- Seals a bent polycarbonate window against the inside of a grinding machine's sheet-steel hood.
- Window in the hood: 728 mm wide, corners of 45 mm radius. From the hood's knee it runs 186 down the upright front and 218 up the slope, which leans back by 55 degrees.
- Pane: 6 mm thick, lapping the window by 22 all round. Its outer face bends at 12 mm radius.
- A steel frame clamps the pane from inside, 8 mm behind the hood's skin.
- Weld studs for that frame begin 23 mm outside the window's edge.
- The pane has no holes, and grows about 1 mm more than the steel when it warms by 30 degrees.
- Coolant, oil mist and grit strike it from inside.
- One in each machine, 60 a year.

The clamping frame leaves 8 mm behind the skin and the pane takes 6, so the gasket is 2 mm thick. The frame therefore holds the pane but doesn't squeeze the gasket, and the seal rests on adhesive: the gasket is glued all round to the skin, and the pane to the gasket, with an elastic adhesive that bears oil and coolant and is free of solvents that would crack polycarbonate.

- **Material:** NBR rubber, which bears oil and coolant. It is soft enough for the pane to grow and shrink against it; clamped directly on steel, the pane would rub and could be strained.
- **Shape:** one closed frame without joints where coolant could pass. It is cut flat by laser from sheet and laid over the knee at the pane's own 12 mm radius, so it needs no mould. The skin's own bend is sharper, so the adhesive behind the gasket must fill about 1.5 mm there.
- **Width:** 25 mm all round. Of this, 22 mm lap the window as far as the pane's edge, 1 mm short of the weld studs. The other 3 mm stand into the window, so the skin's cut edge doesn't touch the pane even if the gasket is laid slightly off.
- **Corners:** the inner ones have 42 mm radius and follow the window's 45; the outer ones are square.

CAD program (CadQuery, mm):

```python
"""Hood pane gasket, where it sits in the machine: x runs right from the left end of the machine's bed, y back from the bed's front, z up from the floor.

The hood's knee is at KNEE; depths count from the outer face of the hood's skin.
"""

import math
import cadquery as cq

T = 2
HOOD_X = (1195, 2003)
KNEE, TOP = (-135, 1259), (78, 1409)  # (y, z) of the hood's front slope
WINDOW_MARGIN, WINDOW_SILL, WINDOW_HEAD, WINDOW_R, PANE_T, PANE_LAP = 40, 1073, 42, 45, 6, 22
PANE_GASKET, GASKET_EDGE = 2, 3  # rubber lets a pane grow with the heat; its edge stands into the window
PANE_DEPTH = T + PANE_GASKET + PANE_T

SLOPE = math.dist(KNEE, TOP)
ANGLE = math.atan2(TOP[1] - KNEE[1], TOP[0] - KNEE[0])
COS, SIN = math.cos(ANGLE), math.sin(ANGLE)
BEND_R = PANE_T + PANE_DEPTH  # at the depth of the skin's outer face; gasket, pane and frame bend about one centre, the skin itself more sharply
SETBACK = BEND_R * math.tan((math.pi / 2 - ANGLE) / 2)  # from the knee to the start of the bend


def on_wall(z, depth):
    """The point (y, z) at a depth under the skin of the wall."""
    return (KNEE[0] + depth, z)


def on_slope(s, depth):
    """The point (y, z) at a distance s up the slope from the knee, at a depth under its skin."""
    return (KNEE[0] + s * COS + depth * SIN, KNEE[1] + s * SIN - depth * COS)


def opening(plane, length):
    """A cutter for one leg of the window, with its far corners rounded."""
    x0 = HOOD_X[0] + WINDOW_MARGIN + GASKET_EDGE
    x1 = HOOD_X[1] - WINDOW_MARGIN - GASKET_EDGE
    r = WINDOW_R - GASKET_EDGE
    return (
        cq.Workplane(plane)
        .moveTo(x0, 0)
        .lineTo(x1, 0)
        .lineTo(x1, length - r)
        .tangentArcPoint((x1 - r, length), relative=False)
        .lineTo(x0 + r, length)
        .tangentArcPoint((x0, length - r), relative=False)
        .close()
        .extrude(PANE_DEPTH + 3 * T, both=True)
    )


# The bent strip, lapping the window all round
x0 = HOOD_X[0] + WINDOW_MARGIN - PANE_LAP
x1 = HOOD_X[1] - WINDOW_MARGIN + PANE_LAP
sill = WINDOW_SILL - PANE_LAP
head = SLOPE - (WINDOW_HEAD - PANE_LAP)
near, far = T, T + PANE_GASKET

gasket = (
    cq.Workplane("YZ", origin=(x0, 0, 0))
    .moveTo(*on_wall(sill, near))
    .lineTo(*on_wall(KNEE[1] - SETBACK, near))
    .tangentArcPoint(on_slope(SETBACK, near), relative=False)
    .lineTo(*on_slope(head, near))
    .lineTo(*on_slope(head, far))
    .lineTo(*on_slope(SETBACK, far))
    .tangentArcPoint(on_wall(KNEE[1] - SETBACK, far), relative=False)
    .lineTo(*on_wall(sill, far))
    .close()
    .extrude(x1 - x0)
)

# The front window, which runs over the knee
wall_top = KNEE[1] + 5
wall_plane = cq.Plane(origin=(0, KNEE[0], wall_top), xDir=(1, 0, 0), normal=(0, 1, 0))
slope_plane = cq.Plane(origin=(0, *KNEE), xDir=(1, 0, 0), normal=(0, -SIN, COS))

result = (
    gasket
    .cut(opening(wall_plane, wall_top - (WINDOW_SILL + GASKET_EDGE)))
    .cut(opening(slope_plane, SLOPE - (WINDOW_HEAD + GASKET_EDGE)))
)
```
